Encoder drive: this part takes rotation from a floating coupling and passes it to the encoder spindle and to three turn-counting wheels. Datum: the encoder base's mounting face; z away from the motor.

- Coupling slider: 18 across, face at z −6.85, bore 8. Its two slots lie opposite each other, for tongues 5 and 3 wide, 3 high.
- Spindle: 7.97 diameter, end at z −4.5, flat 3.3 from the axis; M3 screw from the motor side, head 5.6 across.
- Nearest bearing's inner ring: face at z 1.5, 10.5 outside; the outer ring must not be touched.
- Wheels: module 0.6, 20 degrees, 39, 41 and 43 teeth, at 18.3, 18.9 and 19.5 from the axis, z −4 to −1. Ratio 22 to each.
- 5000 rpm, negligible torque, about 16 N across, up to 110 °C, greased.
- 10,000 yearly.

Gear, tongues and a bore with a flat would take several cuttings. Metal injection moulding in 316 gives them in one piece, and 10,000 a year carries the tool.

A flange 18 across and 2 thick separates the two sides. Toward the motor stand the tongues, 5 and 3 wide, so the coupling meets one way only. They start 3.5 from the axis, which leaves room between them for the screw head.

On the other side are 22 teeth, 3 wide, from z −4.5, overlapping the wheels by 2.5. The tooth roots are 11.7 across, leaving 1.8 of metal over the 8.07 bore. Teeth are thinned for 0.2 of backlash in the mesh, to allow for moulded gears.

A plain nose, 10.4 across at its end, reaches z 1.5 and presses on the inner ring alone. The screw clamps the floor of the bore against the spindle's end, and that friction drives the spindle without play, so the screw is set with thread-locking fluid. The flat inside the bore has 0.08 of play, which is about 2 degrees each way: it sets the angle at assembly, and drives only if the screw slackens, when the encoder would already misread.

CAD program (CadQuery, mm):

```python
"""Pinion hub. The encoder's half of the Oldham coupling, with the pinion of the turn counter"""

from math import acos, cos, degrees, radians, sin, tan
import cadquery as cq

BOND = 0.03  # play of a round seat that is glued
CLEARANCE = {2.5: 2.9, 3: 3.4, 4: 4.5, 5: 5.5}
SPINDLE_BEARING = (8, 16, 5)
COUPLING = 18
TONGUE_HEIGHT = 3
WIDE_TONGUE, NARROW_TONGUE = 5, 3  # each half of the coupling has one of each, so the encoder goes on one way only
MODULE, BACKLASH, PINION = 0.6, 0.2, 22
WHEEL_FACE = 3
LIP = 1.5
SPINDLE_FLAT = 3.3
SPINDLE_SHOULDER = 10.4
HUB_FLANGE, HUB_FLANGE_AT = 2, -6.5
SPINDLE_END = HUB_FLANGE_AT + HUB_FLANGE


def polar(radius, angle):
    return radius * cos(radians(angle)), radius * sin(radians(angle))


def gear_outline(teeth):
    """Involute teeth of 20 degrees; the first points along x."""
    pitch = MODULE * teeth / 2
    base, root, tip = pitch * cos(radians(20)), pitch - 1.25 * MODULE, pitch + MODULE
    roll = lambda r: degrees(tan(acos(min(base / r, 1))) - acos(min(base / r, 1)))
    half = lambda r: 90 / teeth - degrees(BACKLASH / 4 / pitch) + roll(pitch) - roll(r)
    outline = cq.Workplane("XY").moveTo(*polar(root, -half(root)))
    for k in range(teeth):
        middle = 360 / teeth * k
        if k > 0:
            outline = outline.lineTo(*polar(root, middle - half(root)))
        outline = (
            outline
            .threePointArc(polar(pitch, middle - half(pitch)), polar(tip, middle - half(tip)))
            .lineTo(*polar(tip, middle + half(tip)))
            .threePointArc(polar(pitch, middle + half(pitch)), polar(root, middle + half(root)))
        )
    return outline.close()


SPINDLE_JOURNAL = SPINDLE_BEARING[0] - BOND

root, bore = SPINDLE_END, SPINDLE_JOURNAL + 0.1
hub = cq.Workplane("XY", origin=(0, 0, HUB_FLANGE_AT)).circle(COUPLING / 2).extrude(HUB_FLANGE)
hub = hub.union(gear_outline(PINION).extrude(WHEEL_FACE).translate((0, 0, root)))

shoulder = (
    cq.Workplane("XZ")
    .polyline([
        (0, root + WHEEL_FACE),
        (SPINDLE_SHOULDER / 2 + 0.1, root + WHEEL_FACE),
        (SPINDLE_SHOULDER / 2, LIP),
        (0, LIP),
    ])
    .close()
    .revolve(360, (0, 0), (0, 1))
)
hub = hub.union(shoulder)

for y, width in ((6, WIDE_TONGUE), (-6, NARROW_TONGUE)):
    tongue = (
        cq.Workplane("XY", origin=(0, y, HUB_FLANGE_AT))
        .rect(width, 5)
        .extrude(-TONGUE_HEIGHT)
        .edges("|Z")
        .fillet(0.6)
    )
    hub = hub.union(tongue)

hub = hub.cut(cq.Workplane("XY", origin=(0, 0, root)).circle(bore / 2).extrude(LIP - root))
flat = cq.Workplane("XY", origin=(0, SPINDLE_FLAT + 0.08, root)).box(5, 1, WHEEL_FACE, centered=(True, False, False))
hub = hub.union(flat)
hub = hub.cut(cq.Workplane("XY").circle(CLEARANCE[3] / 2).extrude(COUPLING, both=True))

result = hub
```
